This part joins a hydraulic leg's eye to its fork and lets the leg swing 30° either way, for years and without play. The fork is 66 mm wide over two 14 mm cheeks, with a 38 mm slot between them, and is bored 25 mm straight through. In the slot sit two plain bearings with 25 mm bores, whose inner rings must not creep. After assembly the cheeks are drawn together by 0.1 mm to preload the bearings, from one side only, by an M8 screw through a retaining disc; a 0.3 mm shim lies between that disc and the part's end. The leg pushes with up to 25.1 kN. We need 48 a year.

Half the push, 12.55 kN, passes from each bearing ring to the cheek beside it over about 15 mm. That bends the pin with 188 N·m, and at 25 mm diameter gives 188,000/1,534 = 123 MPa. I turn it from 42CrMo4, harden it by induction where the bearings sit, and grind it to 25.02 mm, so that it presses into rings and cheeks.

A 34 mm head, 5 mm thick, pulls on one cheek. The far end has an M8 thread for the screw that pulls on the other. The shank is 65.6 mm long: with the 0.3 mm shim it ends 0.1 mm inside the fork's face, and that gap is exactly how far the cheeks can be drawn in.

Under the head, a round-bottomed groove 23.6 mm across gives the grinding wheel room to run out and leaves no sharp corner. The tip tapers over 2 mm to start the press fit.

The model, in CadQuery:

```python
"""Hinge pin."""

import math
import cadquery as cq

M8_D, M8_PITCH, M8_CORE = 8, 1.25, 6.8  # core: tap drill or bore
DRILL_POINT = 118

TIGHT = 0.02
PIN_D = 25
FORK_W = 66
PIN_SHIM, PIN_DRAW = (9, 15, 0.3), 0.1
PIN_HEAD_D = 34
PIN_HEAD_T = 5
PIN_L = FORK_W - PIN_DRAW - PIN_SHIM[2]
PIN_OUT = [(PIN_HEAD_D - 2, -PIN_HEAD_T), (PIN_HEAD_D, 1 - PIN_HEAD_T), (PIN_HEAD_D, 0), (PIN_D + TIGHT, 0), (PIN_D + TIGHT, PIN_L - 2), (PIN_D - 1.5, PIN_L)]
PIN_RELIEF = (23.6, 0, 2)
PIN_TAPPED = 15.5
PIN_DRILLED = round(PIN_TAPPED + 2.5 * M8_PITCH)


def solid_section(points):
    """A round piece, from (diameter, z) pairs."""
    half = [(0, points[0][1]), *[(d / 2, z) for d, z in points], (0, points[-1][1])]
    return cq.Workplane("XZ").polyline(half).close().revolve(360, (0, 0), (0, 1))


def cove(d, z0, z1):
    """A groove with a round bottom."""
    section = (
        cq.Sketch()
        .push([(d / 2 + 10, (z0 + z1) / 2)])
        .rect(20, z1 - z0)
        .reset()
        .vertices("<X")
        .fillet(0.49 * (z1 - z0))
    )
    return cq.Workplane("XZ").placeSketch(section).revolve(360, (0, 0), (0, 1))


def tapped(top, length, depth):
    """The room that drill and tap leave, down from the top."""
    point = M8_CORE / 2 / math.tan(math.radians(DRILL_POINT / 2))
    return solid_section([
        (M8_D, top),
        (M8_D, top - length),
        (M8_CORE, top - length),
        (M8_CORE, top - depth),
        (0, top - depth - point),
    ][:4]).union(
        cq.Workplane("XZ")
        .polyline([(0, top - depth), (M8_CORE / 2, top - depth), (0, top - depth - point)])
        .close()
        .revolve(360, (0, 0), (0, 1))
    )


result = (
    solid_section(PIN_OUT)
    .cut(cove(*PIN_RELIEF))
    .cut(tapped(PIN_L, PIN_TAPPED, PIN_DRILLED))
)
```
